Where a walking exoskeleton pushes on the leg, a hard plate sits across the front of the thigh, and the wearer must not feel its edges. Design the pad between plate and leg.

The plate is 84 mm wide and 70 high, curved about the thigh's axis. It offers a raised land, 48 mm wide in the middle, with its face at 70.8 mm radius. The pad fixes there and must pull off by hand for washing. On the leg side a softer cushion, 82 × 73 × 4 mm, is sewn to it, centred. A 12 mm tape is folded round its edge and sewn.

At peak the plate pushes with 65 N, at every step, on clothes or bare skin, in sweat. One shape has to suit both legs. Rental use wears pads out, so spares matter; the units alone need 10,000 a year.

The pad has to be larger than the plate, so that its soft rim and not the plate's edge ends on the leg. I make it 104 mm along the curve and 93 high. That is about 9 mm beyond the plate at each side and 11.5 above and below.

Through the cushion's 5,600 mm² the 65 N is 12 kPa on average, a light pressure.

It is 4 mm foam, cut on a steel-rule die and shaped over a warm form to a mean radius of 68.8 mm, so its back has the curve of the land at 70.8 without being forced. A flat piece would buckle inward when bent this far. Hook and loop on the land holds it and lets it come off. Closed, it is about 2 mm thick and isn't drawn: the pad sits that much nearer the leg, and the foam gives enough to follow.

The corners have a radius of 33 mm. The binding tape goes round such a bend without pleats, and no corner digs in when the knee lifts. The outline is symmetric, so one die serves both legs and the spares.

CAD program (CadQuery, mm):

```python
"""Thigh pad."""

import math
import cadquery as cq

PAD_T = 4
THIGH_R, THIGH_HALF, THIGH_H = 68.8, 52, 93


def on_thigh(edge, off):
    """An edge of a flat outline (u, z), laid round the front of the thigh."""
    count = max(4, round(edge.Length() / 5))
    flat = [edge.positionAt(k / count) for k in range(count + 1)]
    r = THIGH_R + off
    return cq.Edge.makeSpline(
        [cq.Vector(r * math.sin(p.x / THIGH_R), r * math.cos(p.x / THIGH_R), p.y) for p in flat],
        parameters=[float(k) for k in range(count + 1)],
    )


outline = (
    cq.Workplane("XY")
    .rect(2 * THIGH_HALF, THIGH_H)
    .extrude(1)
    .edges("|Z")
    .fillet(33)
    .faces(">Z")
    .edges()
    .vals()
)

knife = cq.Shell.makeShell(
    [
        cq.Face.makeRuledSurface(on_thigh(e, PAD_T / 2 + 0.5), on_thigh(e, -PAD_T / 2 - 0.5))
        for e in outline
    ]
)

wall = (
    cq.Workplane("XY", origin=(0, 0, -THIGH_H / 2 - 3))
    .circle(THIGH_R + PAD_T / 2)
    .circle(THIGH_R - PAD_T / 2)
    .extrude(THIGH_H + 6)
)

# A die-cut panel as it lies on the body.
pad = min(wall.val().split(knife).Solids(), key=lambda s: s.Volume())

result = cq.Workplane(obj=pad)
```
